This level plate carries a cleaning robot's 3.5 kg battery, electronics and 150 N lift actuator; x runs forward and y left from the robot's middle, z up from the floor. It lies on posts at z = 197 with M5 screws at (26, ±192) and (130, ±40), holds a housing below by 2.9 mm tapping screws at (55, ±202) and (132, ±62), and takes M4 screws from above at (84 and 132, 0), (59 and 95, −170 and −70), (7, ±130 and ±200), (160, ±108) and (38 and 118, 172). It must clear a tank at x = −9.5, a well reaching x = 19 between y = ±107, a cover inside x = 238 and y = ±240 with 157 mm corners, a hinge lug beyond x = 120 and y = −226, the actuator's 22 mm nose at (108, 0), rising 15 mm washers at (108, ±80) and a 51 mm cable bush at (62, 100); 1,500 a year.

Fourteen M4 screws come from above, and nuts below most of them would be out of reach once the housing is on. So the plate itself must take the threads. At 6 mm, aluminium gives M4 one and a half diameters of thread and weighs about 1.55 kg; 4 mm steel would weigh 3.0 kg.

The actuator's 150 N acts close to the two front posts, 80 mm apart. That is 150 × 80 / 4 = 3 N m, or 12.5 MPa on a strip only 40 mm wide.

Everything else is outline, so it is laser cut flat and tapped. The edge follows the cover with 2.6 mm to spare. The rear edge is notched 1.5 mm clear of the well, and the right front edge is cut back for the hinge lug. The rods' washers rise into 17 mm holes.

The brush motor's driver sits on the M4 holes at (38 and 118, 170), 2 mm nearer the middle than the brief puts them. It is 56 mm wide, so at y = 172 it would reach y = 200 and run 0.75 mm into the 5.5 mm head of the housing's screw at (55, 202). At y = 170 there is 1.2 mm between driver and screw head.

The part in OpenSCAD (millimetres):

```openscad
// Bay floor.

$fn = 96;

SIDES = [1, -1];
WALL = 3;
DRAFT = 0.6;
CLEAR3 = 3.4;
CLEAR5 = 5.5;
BODY_X = 81;
BODY_Y = 84;
SKIRT_R = 162;
WAIST_R = 115;
SKIRT_Z = 194;
BAND_Z = 427;
LEAN = atan((SKIRT_R - WAIST_R) / (BAND_Z - SKIRT_Z));
SEAM_X = -9;
CORE_SCREWS = [for (p = [[55, 202], [132, 62]], s = SIDES) [p.x, s * p.y]];
DOOR_Z0 = 204;
DOOR_PIN_X = 125;
DOOR_PIN_DEPTH = 5.5;
WELL_X = -66;
WELL_L = 180;
WELL_W = 224;
WELL_R = 30;
WELL_TOP = 590;
WELL_DRAFT = 0.75;
FLOOR_Z = 203;
FLOOR_T = 6;
POSTS = [for (p = [[26, 192], [130, 40]], s = SIDES) [p.x, s * p.y]];
WING_X = -7;
WING_FEET = [130, 200];
TRAY_X = 146;
TRAY_SCREWS = [-108, 108];
BATTERY_X = 77;
CRADLE_SCREWS = [for (k = SIDES, y = [-170, -70]) [BATTERY_X + k * 18, y]];
FLOOR_WAY = [62, 100];
WAY_D = 51;
ACTUATOR_PITCH = 48;
LIFT_X = 108;
GUIDE_Y = 80;
ROLLER_DRIVER_AT = [78, 170];  // 2 nearer the middle than the brief, to clear a housing screw's head

NOSE_Y = BODY_Y - (BODY_X - SEAM_X) * tan(DRAFT);

function pair(at, dx = 0, dy = 0) = [for (s = SIDES) at + s * [dx, dy] / 2];

function skirt_r(z, depth = 0) = SKIRT_R - (z - SKIRT_Z) * tan(LEAN) - depth / cos(LEAN);

// The point so deep under the skirt's right front corner.
function on_skirt(x, z, depth) =
    [x, -NOSE_Y - sqrt(pow(skirt_r(z, depth), 2) - pow(x - BODY_X, 2)), z];

DOOR_PIN = on_skirt(DOOR_PIN_X, DOOR_Z0, DOOR_PIN_DEPTH);
GUIDES = [for (s = SIDES) [LIFT_X, s * GUIDE_Y]];
ACTUATOR_SCREWS = pair([LIFT_X, 0], ACTUATOR_PITCH);
WING_FOOT_SCREWS = [for (s = SIDES, y = WING_FEET) [WING_X + 14, s * y]];
TRAY_FOOT_SCREWS = [for (y = TRAY_SCREWS) [TRAY_X + 14, y]];
ROLLER_DRIVER_SCREWS = pair(ROLLER_DRIVER_AT, 80);

// A rectangle with rounded corners.
module oblong(w, h, r, at = [0, 0]) {
    translate(at)
        offset(r = r)
            square([w - 2 * r, h - 2 * r], center = true);
}

module span(x0, x1, y0, y1, r) {
    oblong(abs(x1 - x0), abs(y1 - y0), r, [(x0 + x1) / 2, (y0 + y1) / 2]);
}

module well_plan(z, by = 0) {
    inset = by + (WELL_TOP - z) * tan(WELL_DRAFT);
    oblong(WELL_L - 2 * inset, WELL_W - 2 * inset, WELL_R - inset, [WELL_X, 0]);
}

module discs(d, spots) {
    for (p = spots)
        translate(p)
            circle(d = d);
}

module floor_plan() {
    r = skirt_r(FLOOR_Z, WALL + 2.6);
    y = NOSE_Y + r;
    hull()
        for (s = SIDES) {
            translate([WING_X + 3, s * (y - 3)])
                circle(r = 3);
            translate([BODY_X, s * NOSE_Y])
                circle(r = r, $fn = 480);
        }
}

translate([0, 0, FLOOR_Z - FLOOR_T])
    linear_extrude(height = FLOOR_T)
        difference() {
            // The hull's big circles reach behind the wing edge.
            intersection() {
                floor_plan();
                translate([WING_X, -300])
                    square([300, 600]);
                union() {
                    translate([BODY_X, -300])
                        square([300, 600]);
                    span(WING_X, BODY_X + 10, -NOSE_Y - skirt_r(FLOOR_Z, WALL + 2.6),
                         NOSE_Y + skirt_r(FLOOR_Z, WALL + 2.6), 3);
                }
            }
            well_plan(FLOOR_Z, -1.5);
            span(DOOR_PIN_X - 10, 260, -260, DOOR_PIN.y + 16, 3);
            discs(WAY_D, [FLOOR_WAY]);
            discs(22.5, [[LIFT_X, 0]]);
            discs(17, GUIDES);
            discs(CLEAR5, POSTS);
            discs(CLEAR3, CORE_SCREWS);
            discs(4, concat(ACTUATOR_SCREWS, CRADLE_SCREWS, WING_FOOT_SCREWS,
                            TRAY_FOOT_SCREWS, ROLLER_DRIVER_SCREWS));
        }
```
